The lid of a motor's terminal box closes metal to metal and needs a seal that survives being opened for service.

- Groove in the lid: 4 mm wide and 1.6 mm deep. Its inner edge is a square of 146 mm that steps in to 61 mm from both centre lines at each corner, round a screw pillar.
- Box rim: flat. Its inner edge lies 1 mm outside the groove's inner edge along the straights and up to 1.4 mm at the corners, as both edges have the same radii: 6 mm round the pillar and 4 mm on either side of it.
- The gasket stays in the lid when that is lifted off.
- IP65 against dust and hosing, up to 90 °C.
- 400 a year.

Because the metal faces meet, the groove's depth sets the squeeze and the screws cannot crush the rubber. A 2 mm sheet in a 1.6 mm groove is squeezed by 20%.

Rubber does not shrink in volume, so it needs room to spread. The strip is 2.6 mm wide: 5.2 mm² in a groove of 6.4 mm², or 81% full.

It lies toward the groove's outer wall, 0.2 mm from it. Its inner edge is then 1.2 mm from the groove's inner wall, so along the straights the whole width bears on the rim. At the rounded corners the gap widens to 1.4 mm and 0.2 mm of the strip hangs over it; the other 2.4 mm bears on the rim and seals.

Nitrile serves up to 90 °C and costs far less than fluorocarbon rubber. A steel-rule die cuts the stepped frame in one piece, without a joint that could leak, and glue holds it in the lid.

The model, in FreeCAD:

```python
"""Lid gasket."""

import math

import FreeCAD as App
import Part
from FreeCAD import Vector

CAST_R = 3  # inside corners of castings
BOX = 160
BOX_WALL = 6
LID_SCREWS = 140
PILLAR_R = 8
LIP_PLAY = 1
GASKET_W = 2.6
GASKET_T = 2
SEAL_GROOVE_W = 4


def fourfold(corners):
    """A quarter of an outline, repeated round the axis."""
    out = []
    for _ in range(4):
        out += corners
        corners = [(-y, x, r) for x, y, r in corners]
    return out


def turns(corners):
    """Each corner with the directions of the sides before and after it."""
    out = []
    for a, b, c in zip(corners[-1:] + corners, corners, corners[1:] + corners[:1]):
        u, v = ((Vector(q[0], q[1], 0) - Vector(p[0], p[1], 0)).normalize() for p, q in ((a, b), (b, c)))
        out.append((b, u, v))
    return out


def sketch_of(corners):
    """The face within a right-angled outline with rounded corners."""
    arcs = []
    for (x, y, r), u, v in turns(corners):
        start = Vector(x, y, 0) - u * r
        end = Vector(x, y, 0) + v * r
        middle = start + v * r + (u - v) * (r / math.sqrt(2))
        arcs.append((start, middle, end))
    edges = []
    for arc, following in zip(arcs, arcs[1:] + arcs[:1]):
        edges.append(Part.Arc(*arc).toShape())
        edges.append(Part.LineSegment(arc[2], following[0]).toShape())
    return Part.Face(Part.Wire(edges))


def box_room(inset=0.0):
    """The inside of the box at its rim, round the four pillars."""
    wall, pillar = BOX / 2 - BOX_WALL - inset, LID_SCREWS / 2 - PILLAR_R - inset
    return fourfold([(wall, pillar, CAST_R + 1), (pillar, pillar, PILLAR_R - 2), (pillar, wall, CAST_R + 1)])


def grown(corners, by):
    """A right-angled outline that runs counter-clockwise, moved outward."""
    out = []
    for (x, y, r), u, v in turns(corners):
        out.append((x + by * (u.y + v.y), y - by * (u.x + v.x), r + by * u.cross(v).z))
    return out


def frame(line, inside, outside, high):
    band = sketch_of(grown(line, outside)).extrude(Vector(0, 0, high))
    return band.cut(sketch_of(grown(line, inside)).extrude(Vector(0, 0, high)))


LID_SEAL = box_room(LIP_PLAY)
GASKET_EDGES = (SEAL_GROOVE_W - 0.2 - GASKET_W, SEAL_GROOVE_W - 0.2)

result = frame(LID_SEAL, *GASKET_EDGES, GASKET_T)
Part.show(result)
```
